The receiver of our toy quadcopter works at 2.4 GHz and needs a simple antenna, one per aircraft, 100,000 a year.

Coordinates are from the rotor centre: x aft, y right, z up. The board has a plated 0.7 mm hole at (14.5, 12.5); its faces are at z 21 and 20.2, with the parts below. A plastic wall stands to the right with its outer face at y 16.5. It has an opening about 5 mm wide centred on x 14.5, from z 12 to 19.8. Outside lie two foam duct walls, 26 mm in outer radius, centred at (0, 42.5) and (47.5, 0). A steel screw stands at (20.2, 13.7). Keep clear of both ducts and away from the screw. It must reach 20 m and survive handling during assembly.

A quarter wave at 2.4 GHz is 300 / 2.4 / 4 = 31 mm, short enough for a bare wire, so no bought antenna is needed. Copper wire of 0.5 mm solders straight into the 0.7 hole and holds its shape. It is cut and bent on a wire former.

The wire drops from the board to z 15, near the middle of the opening's height, and turns out through the wall. Just outside it turns 42° aft and runs towards the gap between the ducts, passing about 1.5 mm clear of the nearer wall and leading away from the screw. About 31 mm lies below the board. A 1 mm stub above it takes the solder. Both bends have a 2 mm radius, four times the wire, so the copper does not neck. Range is to be tested in the finished aircraft.

CAD program (FreeCAD, mm):

```python
"""Antenna."""

import math
import FreeCAD as App
import Part
from FreeCAD import Vector

HUB_WIDE = 33
ARCH_X = 14.5
ANTENNA_Z, ANTENNA_TURN = 15, 42        # the wire leaves the right wall and turns aft between two ducts
ANTENNA_D, ANTENNA_BEND, ANTENNA_END = 0.5, 2, 22
BOARD_TOP = 21
ANTENNA_HOLE = (ARCH_X, 12.5)


def antenna_corners():
    """A quarter wave at 2.4 GHz: 31 of wire below the board."""
    (x, y), turn, out = ANTENNA_HOLE, math.radians(ANTENNA_TURN), HUB_WIDE / 2 + 0.5
    return [(x, y, BOARD_TOP + 1), (x, y, ANTENNA_Z), (x, out, ANTENNA_Z), (x + ANTENNA_END * math.sin(turn), out + ANTENNA_END * math.cos(turn), ANTENNA_Z)]


corners = [Vector(*p) for p in antenna_corners()]
edges = []
start = corners[0]
for before, corner, after in zip(corners, corners[1:], corners[2:]):
    way_in, way_out = (corner - before).normalize(), (after - corner).normalize()
    half = way_in.getAngle(way_out) / 2
    short = ANTENNA_BEND * math.tan(half)
    bend_start, bend_end = corner - way_in * short, corner + way_out * short
    bend_middle = corner + (way_out - way_in).normalize() * (ANTENNA_BEND / math.cos(half) - ANTENNA_BEND)
    edges.append(Part.LineSegment(start, bend_start).toShape())
    edges.append(Part.Arc(bend_start, bend_middle, bend_end).toShape())
    start = bend_end
edges.append(Part.LineSegment(start, corners[-1]).toShape())

profile = Part.Wire([Part.makeCircle(ANTENNA_D / 2, corners[0])])
result = Part.Wire(edges).makePipeShell([profile], True, False)
Part.show(result)
```
